Two front legs of a toy are to nod together once per turn of its crankshaft. On each side, between 16.8 and 18.8 mm from the middle plane, the shaft carries a 12 mm eccentric; both are in step, with 1.3 mm of throw, at 73 rpm. The legs have 3.8 mm pins in the same two planes. With the eccentrics' centre 1.27 mm behind and 0.27 mm below the shaft, the pins are 35.4 mm ahead of it and 11.1 mm below. Between the two planes stands a gear case 18.4 mm wide, whose front is 12.4 mm ahead of the shaft; two upright pins that hold the body, with 6.4 mm heads, stand 24 mm ahead of the shaft and 12 mm to each side of the middle plane; the legs' bearings begin 32.9 mm ahead. If a child holds both legs, 93 N at mid-stroke is shared by the two sides. Eccentrics and pins are plastic, enter from outside and get no oil. Design the link for 60,000 toys a year.

Two loose links would do, but a child would have to hold both in line while the eccentrics go in. One piece with two cheeks and a bridge keeps the eyes aligned.

Acetal runs dry on other plastics, so the eyes need no bushes. They have 0.25 mm of play, 12.25 and 4.05 mm across, and lie 38.24 mm apart, as the given positions demand. Their outer edges are flared to lead eccentrics and pins in.

Each cheek is 2 mm thick, with a shank 5 mm deep. Half of 93 N over 10 mm² is under 5 MPa. The small eye has 1.2 mm of wall on each side, and 46 / (2 × 1.2 × 2) is about 10 MPa.

The bridge lies 15.8 to 19 mm ahead of the large eyes, between the gear case and the heads of the body's pins, which begin 20.8 mm ahead of the shaft. It stays 1.1 mm clear of the case when the eccentrics are at the rear, and 1 mm clear of the heads when they are at the front.

The mould parts through both pairs of eyes, and two slides core them.

The part in build123d (millimetres):

```python
"""Action plate, drawn level: the origin is midway between the large eyes, and the small eyes lie toward -y.

As fitted, it slopes down toward the small eyes. SHAFT_Z and HUB count from the ground under the shaft.
"""

import math
from build123d import *

FINE_DRAFT = 0.6  # degrees, on the faces of the cheeks
PLAY = 0.25  # running fits, on the diameter
LEAD_IN = 0.3
SHAFT_Z = 82.5
CRANK_LEAN = 12  # of the right crank, from upright toward the rear
ECCENTRIC_LEAN = CRANK_LEAN + 90
THROW = 1.3  # eccentric for the front legs
ECCENTRIC_D = 12
HUB = (-37.3, 77.3)
LEVER = (1.9, -5.9)  # pin that enters the action plate
LEVER_PIN = 3.8
YOKE_X = (16.8, 18.8)  # cheeks of the action plate
YOKE_RIM = 1.6
YOKE_SHANK = 5
YOKE_BRIDGE = (15.8, 19, 2)  # from, to, thickness; it stays 1.1 clear of the gear case


def slope(angle):
    return math.tan(math.radians(angle))


def toward(point, length, lean):
    """The (y, z) that lies so far from a point, leaning from upright toward the rear."""
    return point[0] + length * math.sin(math.radians(lean)), point[1] + length * math.cos(math.radians(lean))


def lean_of(start, end):
    return math.degrees(math.atan2(end[0] - start[0], end[1] - start[1]))


SHAFT_AT = (0, SHAFT_Z)
ECCENTRIC_AT = toward(SHAFT_AT, THROW, ECCENTRIC_LEAN)
LEVER_AT = (HUB[0] + LEVER[0], HUB[1] + LEVER[1])
YOKE_L = round(math.dist(ECCENTRIC_AT, LEVER_AT), 2)


def eye(d, inner, face, at, beyond=1):
    """A bearing along x through (y, z), from inner out past a face, where it has a lead-in."""
    way, r, flare = math.copysign(1, face - inner), d / 2, LEAD_IN + 0.1
    profile = [(inner, 0), (inner, r), (face - way * flare, r), (face + way * 0.1, r + flare + 0.1), (face + way * beyond, r + flare + 0.1), (face + way * beyond, 0)]
    return Pos(0, *at) * Solid.revolve(Face(Wire.make_polygon(profile)), 360, Axis.X)


def outline(points):
    """A face through the points, whichever way round they run."""
    turn = sum(a[0] * b[1] - a[1] * b[0] for a, b in zip(points, [*points[1:], points[0]]))
    return Polygon(*(points if turn > 0 else points[::-1]), align=None)


def stroke(points, width):
    """A line of round-ended slots through the points."""
    for a, b in zip(points, points[1:]):
        with Locations(((a[0] + b[0]) / 2, (a[1] + b[1]) / 2)):
            SlotCenterToCenter(math.dist(a, b), width, rotation=90 - lean_of(a, b))


def belt(circles):
    """The face inside a band stretched round circles (x, y, radius), given anticlockwise."""
    runs = []
    for (x, y, r), (u, v, s) in zip(circles, [*circles[1:], circles[0]]):
        out = math.atan2(v - y, u - x) - math.acos((r - s) / math.hypot(u - x, v - y))
        runs.append((out, (x + r * math.cos(out), y + r * math.sin(out)), (u + s * math.cos(out), v + s * math.sin(out))))
    edges = []
    for (x, y, r), before, after in zip(circles, [runs[-1], *runs], runs):
        middle = before[0] + (after[0] - before[0]) % math.tau / 2
        edges += [Edge.make_three_point_arc(before[2], (x + r * math.cos(middle), y + r * math.sin(middle)), after[1]), Edge.make_line(*after[1:])]
    return Face(Wire(edges))


def yoke_eyes(s, beyond=1):
    return [eye(d + PLAY, s * (YOKE_X[0] - 1), s * YOKE_X[1], (y, 0), beyond) for d, y in ((ECCENTRIC_D, 0), (LEVER_PIN, -YOKE_L))]


big, small = (ECCENTRIC_D + PLAY) / 2, (LEVER_PIN + PLAY) / 2
reach, middle, half = big + YOKE_RIM + 1, sum(YOKE_X) / 2, (YOKE_X[1] - YOKE_X[0]) / 2
with BuildPart() as cheek:
    with BuildSketch(Plane.YZ):
        add(belt([(-YOKE_L / 2, 0, YOKE_SHANK / 2 + 0.1), (0, 0, big + YOKE_RIM)]))
        stroke([(-YOKE_L, 0), (-YOKE_L / 2 + 1, 0)], YOKE_SHANK)
        with Locations((-YOKE_L, 0)):
            Circle(small + 1.2)
    extrude(amount=2 * half, both=True)
    with BuildSketch(Plane.XZ):
        edge = half - reach * slope(FINE_DRAFT)
        outline([(half, 0), (edge, reach), (-edge, reach), (-half, 0), (-edge, -reach), (edge, -reach)])
    extrude(amount=2 * YOKE_L, both=True, mode=Mode.INTERSECT)
with BuildPart() as plate:
    with Locations((-middle, 0), (middle, 0)):
        add(cheek.part)
    with Locations((0, -(YOKE_BRIDGE[0] + YOKE_BRIDGE[1]) / 2)):
        Box(2 * middle, YOKE_BRIDGE[1] - YOKE_BRIDGE[0], YOKE_BRIDGE[2])
    add(yoke_eyes(-1) + yoke_eyes(1), mode=Mode.SUBTRACT)

result = plate.part
```
